The waist of a robot arm turns 170° each way from straight ahead. Just beyond that, a lug that turns with the arm must hit something solid on the fixed base, at the back. That something is this part.

All heights are from the base's top edge. The base has an upright flat face there, 116 mm behind the waist axis, with two M10 threads 38 mm apart and 29 mm down. The lug is 20 mm wide, sweeps between 118 and 134 mm from the axis, and reaches 14 mm down. Self-adhesive pads, 20 × 12 × 3 mm, will soften the contact on both sides. A connector box begins 45 mm down.

At the drive's peak of 980 N m the lug pushes with 7.8 kN. In a runaway it bends at about 17.5 kN, and this part should survive that. Oily air, 120 a year.

The arm may use 340° of the circle, so what stops it has to be narrow at the top, where the lug passes, and wide below, where the screws are. That gives a finger on a broad foot, cut by laser from 20 mm S355 and then drilled and counterbored.

The finger is 14 mm wide, 20 with its pads. Against the 20 mm lug, contact comes at 180 − 2 × atan(10/118) = 170.3°, just past the range. It is 17 mm long, so the lug's end passes 3 mm above the foot.

The push acts about 9 mm above the finger's root. 7.8 kN gives 70 N m, or 107 MPa on 20 × 14 mm. At 17.5 kN it is 241 MPa, still below the 345 of S355 at this thickness, so the lug gives first.

The foot is 64 mm wide and ends 41 mm down, 4 mm above the connector box. Counterbores 10 mm deep sink the screws' heads.

The model, in FreeCAD:

```python
"""Stop block."""

import FreeCAD as App
import Part
from FreeCAD import Vector

STOP_BLOCK = (64, 41, 20)
STOP_FINGER = (14, 17)
STOP_SCREW_PITCH = 38
CLEAR = {3: 3.4, 4: 4.5, 5: 5.5, 6: 6.6, 8: 9, 10: 11, 12: 13.5, 16: 17.5}
COUNTERBORE = {3: 6.5, 4: 8, 5: 9.5, 6: 11, 8: 15, 10: 18, 12: 20, 16: 26}
UP = Vector(0, 0, 1)
BOTH = (-1, 1)


def raised(places, height):
    return [place + UP * height for place in places]


def counterbored(solid, places, screw, sink, depth):
    head, hole = COUNTERBORE[screw] / 2, CLEAR[screw] / 2
    for place in places:
        solid = solid.cut(Part.makeCylinder(head, sink, place - UP * sink))
        solid = solid.cut(Part.makeCylinder(hole, depth, place - UP * depth))
    return solid


def rounded_prism(points, radius, height):
    corners = [Vector(x, y, 0) for x, y in points]
    solid = Part.Face(Part.makePolygon(corners + corners[:1])).extrude(UP * height)
    upright = [e for e in solid.Edges if e.BoundBox.ZLength > height / 2]
    return solid.makeFillet(radius, upright)


def symmetric(half):
    return [(-x, z) for x, z in half] + half[::-1]


STOP_HOLES = [Vector(side * STOP_SCREW_PITCH / 2, -(STOP_BLOCK[1] + STOP_FINGER[1]) / 2, 0) for side in BOTH]


def make_stop_block():
    """The arm's lug meets the pads on its finger just past either end of the waist's range. Origin: the finger's tip, level with the base's top edge, in the inner face. On the base, y is up and z points away from it."""
    (width, height, t), (finger, length) = STOP_BLOCK, STOP_FINGER
    stop = rounded_prism(symmetric([(finger / 2, 0), (finger / 2, -length), (width / 2, -length), (width / 2, -height)]), 2, t)
    return counterbored(stop, raised(STOP_HOLES, t), 10, 10, t)


result = make_stop_block()
Part.show(result)
```
